The screen of a motor or mains cable has to be pressed onto an earthed steel plate, so that interference returns through it. Bared screens measure 25 to 30 mm across, depending on the cable the installer brings. The plate has two M4 threads, 60 mm apart, one on each side of the cable; screws up to 20 mm long are at hand, and the plate with its nut is 3.5 mm deep. The part must grip any cable in that range without loose inserts, and must conduct. It sits in a dry housing. Annual need: 8,000, two for each drive.

One bridge must suit all sizes, so it is a trapezoid: 40 mm wide inside at its feet, 16 at its crown and 22 high. Up to about 27 mm the crown presses on the screen; thicker cables are wedged by the two leaning flanks.

There is some reserve at both ends. Even a 23 mm screen lifts the feet 1 mm off the plate, so it is gripped. At 32 mm the feet stand about 12.8 mm up. A 20 mm screw through the 2 mm foot then still reaches 5.2 mm into plate and nut, past the nut's full depth.

The strip is 20 mm wide, and its holes are 5 mm for easy fitting. Galvanised steel conducts well enough for a screen and needs no further finish. At 8,000 a year a small tool pays: the part is pierced, blanked, folded and deburred.

The model, in OpenSCAD:

```openscad
// Cable saddle.

$fn = 96;

CLEAR_4 = 4.5;  // clearance hole
PLATE_T = 2;
SADDLE_W = 20;
SADDLE_H = 22;
SADDLE_X = [8, 20, 37];
SADDLE_SCREW_X = 30;

eps = 0.01;
crown = SADDLE_X[0];
heel = SADDLE_X[1];
toe = SADDLE_X[2];
radius = PLATE_T;  // inside of the bends

// Space below the sheet, grown by d, with its bends rounded about common centres.
module below(d) {
    margin = 10;
    offset(r = radius + d)
        offset(r = -(2 * radius + PLATE_T))
            offset(delta = radius + PLATE_T)
                polygon([
                    [-toe - margin, -margin], [-toe - margin, 0],
                    [-heel, 0], [-crown, SADDLE_H],
                    [crown, SADDLE_H], [heel, 0],
                    [toe + margin, 0], [toe + margin, -margin]
                ]);
}

// Section of bent sheet.
module bent() {
    intersection() {
        difference() {
            below(PLATE_T);
            below(0);
        }
        translate([-toe, -1])
            square([2 * toe, SADDLE_H + PLATE_T + 2]);
    }
}

difference() {
    rotate([90, 0, 0])
        linear_extrude(SADDLE_W, center = true)
            bent();
    for (x = [-SADDLE_SCREW_X, SADDLE_SCREW_X])
        translate([x, 0, -eps])
            cylinder(d = CLEAR_4 + 0.5, h = PLATE_T + 2 * eps);
}
```
